A floor robot backs onto its dock and charges through two metal strips in its rear wall. Each strip is met by one of these contacts. Radii are from the parked robot's centre, heights from the floor.

- Robot's strip: face at radius 173.1, z 70 to 75.5, 24 mm wide. Below z 66 lies a drawer that the contact must not touch.
- The robot may roll up to 5 mm further in after first touch.
- Dock's front wall: radius 181.3 to 183.5, with an opening 13 mm wide, z 67.5 to 78. The contact must not slip out through it.
- Boss inside the dock: top at z 30, radius 195, with a 2.3 mm hole. The supply lead arrives just behind it.
- 24 V, 1.2 A; several dockings a day for years, in dusty air.
- 100,000 a year.

Spring, conductor and wear face can be one strip of phosphor bronze, 8 x 0.4 mm, stamped, bent and black nickel plated.

The foot lies on the boss, with a 3.2 mm screw hole and a 1.5 mm hole for the lead. At radius 188 the strip turns up into a tall stem, which is the spring. From root to nose is 42 mm, and 4 mm of the foot bends too: 110,000 × 0.043 / (42³ / 3 + 42² × 4) = 0.15 N/mm. Rolled in by 5 mm it presses with 0.75 N at about 147 MPa, which hard bronze bears for life. At first touch there is almost no force; 0.5 N takes 3.4 mm. The robot parked as above presses the nose in by only 0.2 mm: 0.2 × 0.15 = 0.03 N, too little for 1.2 A in dusty air. So the robot's designer is asked to let it drive on without a pause to at least 3.4 mm past first touch, within the 5 mm that it may roll, and to hold it there. The dock is always live and the charger starts by itself, so that a flat robot wakes; the light first touch may therefore spark, and the plating's wear must be tested over some thousands of dockings.

At z 68.5 the strip runs forward to a round nose, z 68.5 to 75.5, wholly above the drawer; its 3 mm inside bends slide on the strip without catching. Its end returns behind the front wall, and the stem, below the opening, keeps it from slipping out. Pressed in by 5 mm, the stem's top leans back by 9°, and the nose's upper bend, 12 mm ahead of it, rises by 1.9 mm, less 0.2 mm as the stem bows, to z 77.2. That leaves 0.8 mm below the opening's top; a nose from z 69 to 76.5 would rise to z 78.2 and rub there. At rest the strip lies 1 mm above the opening's lower edge.

The model, in CadQuery:

```python
"""Dock contact. A leaf spring whose round nose stands out of the dark front, wholly above the bin; x is the distance from the robot's centre"""

import cadquery as cq

BODY_SCREW, TRIM_SCREW = 2.9, 2.2  # thread-forming
CLEAR = {BODY_SCREW: 3.2, TRIM_SCREW: 2.5}
CHARGE_R = 172.6
CHARGE_T = 0.5
CONTACT_T, CONTACT_W, CONTACT_BEND, CONTACT_NOSE, CONTACT_Z = 0.4, 8, 1.2, 3, (30, 68.5, 75.5)  # inside radii; foot, nose from, nose to: it rises by 1.7 when pressed in
CONTACT_STEM_R, CONTACT_SCREW_R, CONTACT_FOOT_R, CONTACT_TIP_R, CONTACT_PRESS = 188, 195, 203, 185, 0.2

foot, low, high = CONTACT_Z
t, small, large, nose = CONTACT_T, CONTACT_BEND, CONTACT_BEND + CONTACT_T, CHARGE_R + CHARGE_T - CONTACT_PRESS

contact = (
    cq.Workplane("XZ")
    .polyline([
        (CONTACT_FOOT_R, foot), (CONTACT_STEM_R, foot), (CONTACT_STEM_R, low), (nose, low), (nose, high), (CONTACT_TIP_R, high),
        (CONTACT_TIP_R, high - t), (nose + t, high - t), (nose + t, low + t), (CONTACT_STEM_R + t, low + t), (CONTACT_STEM_R + t, foot + t), (CONTACT_FOOT_R, foot + t),
    ])
    .close()
    .extrude(CONTACT_W / 2, both=True)
)

# The insides of the bends come first: the sharp strip is too thin for the outside radii
bends = [
    (small, [(CONTACT_STEM_R, low), (CONTACT_STEM_R + t, foot + t)]),
    (CONTACT_NOSE, [(nose + t, high - t), (nose + t, low + t)]),
    (large, [(CONTACT_STEM_R, foot), (CONTACT_STEM_R + t, low + t)]),
    (CONTACT_NOSE + t, [(nose, low), (nose, high)]),
]
for radius, corners in bends:
    edges = [contact.edges("|Y").edges(cq.selectors.NearestToPointSelector((x, 0, z))).val() for x, z in corners]
    contact = contact.newObject(edges).fillet(radius)

holes = (
    cq.Workplane("XY", origin=(0, 0, foot))
    .pushPoints([(CONTACT_SCREW_R, 0)])
    .circle(CLEAR[BODY_SCREW] / 2)
    .extrude(t)
    .pushPoints([(CONTACT_FOOT_R - 2.2, 0)])
    .circle(1.5 / 2)
    .extrude(t)
)

result = contact.cut(holes)
```
